The front member of a therapy device's floor base carries the hinge on which the upper frame tilts. It fills 220 mm between two corner elbows with 22 mm square faces, whose 17.8 mm square spigots enter it by 4 mm and are welded. A hinge lug stands on its top face near each end, with two M4 threads 8.5 and 18.5 mm from that end, on the middle line; the screws must come from below, and the two lugs together bring down about 200 N. We build ten a year.

With the lugs close to the welded ends, 100 N on each hardly bends the tube, so 22 mm square 6061-T6 with a 2 mm wall is enough. Its 18 mm bore takes the spigots.

Long screws through both walls would squeeze the hollow section. I put the heads inside instead. The top wall has 4.5 mm clearance holes, and the bottom wall has 8 mm holes opposite, which pass a 7 mm M4 cap head and its key. A short screw then clamps only the top wall to the lug.

The outermost 8 mm hole starts 4.5 mm from the tube's end, so it just misses the 4 mm spigot. These openings also let the air out during welding, and no separate vent is needed.

The part in build123d (millimetres):

```python
"""Hinge tube."""

from build123d import *

CLEAR = {3: 3.4, 4: 4.5, 5: 5.5}
NUT_HOLE, NUT_HEAD_D = 7, 9  # M5 blind rivet nut, countersunk so that plates lie flat on the tube
ACCESS_D = 8  # lets a driver, and an M4 cap screw on it, through a tube's wall
TUBE, TUBE_R = 22, 4
TUBE_WALL = 2
HALF = TUBE / 2
CORNER_LEG = 15
COPE_LIP = 2.5  # depth of the notch in a tube that butts on another
LUG_Y = 87
LUG_SCREWS = (4.5, 14.5)
TILT_PLATE_T = 3
CLAMP_PLATE_T = 12
WASHER_T = 2
SIDE_Y = 86
FRAME_W = 2 * SIDE_Y + TUBE
TILT_PLATE_Y = FRAME_W / 2 + CLAMP_PLATE_T + WASHER_T + TILT_PLATE_T  # from the middle of the base to the inner face of its side rail
BASE_Y = TILT_PLATE_Y + HALF
BASE_END_L = 2 * (BASE_Y - CORNER_LEG)
DOWN = (Align.CENTER, Align.CENTER, Align.MAX)
X = Vector(1, 0, 0)
Z = Vector(0, 0, 1)
SIDES = (-1, 1)  # near, far


def at(x, y, z, up=Z, along=None):
    """A place with its z along up and its x along along."""
    return Plane((x, y, z), x_dir=along or (Z if abs(up.X) > 0.9 else X), z_dir=up).location


def drilled(places, d, depth):
    """Holes that run down the z of each place."""
    with Locations(*places):
        Cylinder(d / 2, depth, align=DOWN, mode=Mode.SUBTRACT)


def countersunk(places, d):
    """Cones of 90 degrees, d across at each place."""
    with Locations(*places):
        Cone(0, d / 2, d / 2, align=DOWN, mode=Mode.SUBTRACT)


def screwed_from_within(x, face):
    """An M4 screw's hole in one wall, and the way to its head through the other."""
    return [(x, face, CLEAR[4]), (x, -face, ACCESS_D)]


def hinge_tube_holes():
    return [hole for side in SIDES for y in LUG_SCREWS for hole in screwed_from_within(BASE_END_L / 2 + side * (LUG_Y + y), Z)]


length = BASE_END_L
holes = hinge_tube_holes()
coped = ()

with BuildPart() as tube:
    with BuildSketch(Plane.YZ):
        RectangleRounded(TUBE, TUBE, TUBE_R)
        RectangleRounded(TUBE - 2 * TUBE_WALL, TUBE - 2 * TUBE_WALL, TUBE_R - TUBE_WALL, mode=Mode.SUBTRACT)
    extrude(amount=length)
    for x, face, d in holes:
        mouth = [at(*(x * X + HALF * face), face)]
        drilled(mouth, d, 2 * TUBE_WALL)
        if d == NUT_HOLE:
            countersunk(mouth, NUT_HEAD_D)
    for end in coped:
        with BuildSketch():
            with Locations((length / 2 + end * (length / 2 - COPE_LIP + HALF), 0)):
                RectangleRounded(TUBE, TUBE, TUBE_R)
        extrude(amount=TUBE, both=True, mode=Mode.SUBTRACT)

result = tube.part
```
